A spray mast is bolted to the front of a sheet-metal cabinet at two heights. Behind the 1.5 mm wall at each place, something must take the bolts and spread their pull. That makes two per cart and 300 a year.

- Datum: the mast's centreline, on the wall's inner face. Two M8 bolts, 16 mm long, come in at 36 mm to each side, through a 6 mm mast plate and the wall.
- Between the cabinet's inner flanges 300 mm of width is free. Behind the wall 18 mm is free.
- Worst pull, from crop snagging the mast's top: 237 N straight outward, shared by the two bolts, or 361 N on one bolt when the mast is twisted.
- The bolts go in from outside, with the cabinet already fitted out.
- It is welded in before the cabinet is coated. Damp air.

A 1.5 mm wall alone would dish under the bolts, and a loose nut behind it would be hard to hold. A tapped bar settles both.

It is S235 flat bar, 30 × 10 mm, which welds well to the cabinet and needs only a saw cut and two threads. At 280 mm it nearly fills the 300 mm between the flanges, so the pull reaches the wall close to its stiff edges.

Supported only at its ends, the bar sees 361 N × 104 × 176 / 280 mm = 23.6 N m at the bolt that takes the twist. Across the tapped hole, 22 mm of width is left, and the stress is 64 MPa.

The 10 mm thickness also suits the bolts: after plate and wall, 8.5 mm of thread is left, and all of it engages without standing out behind. The M8 holes are 72 mm apart and go right through, so they can be tapped in one pass and any coating cleared.

The model, in CadQuery:

```python
"""Backing bar. The origin is its centre, 5 mm behind the wall's inner face on the mast's centreline; z runs along the bar, which lies level across the cabinet."""

import cadquery as cq

FLAT_BAR = (30, 10)
POST_BOLT_X = 36
BACKING_L = 280

bar = (
    cq.Workplane("XY")
    .box(*FLAT_BAR, BACKING_L)
    .faces("<Y")
    .workplane(origin=(0, 0, 0))
    .pushPoints([(0, -POST_BOLT_X), (0, POST_BOLT_X)])
    .hole(8)  # tapped M8
)

result = bar
```
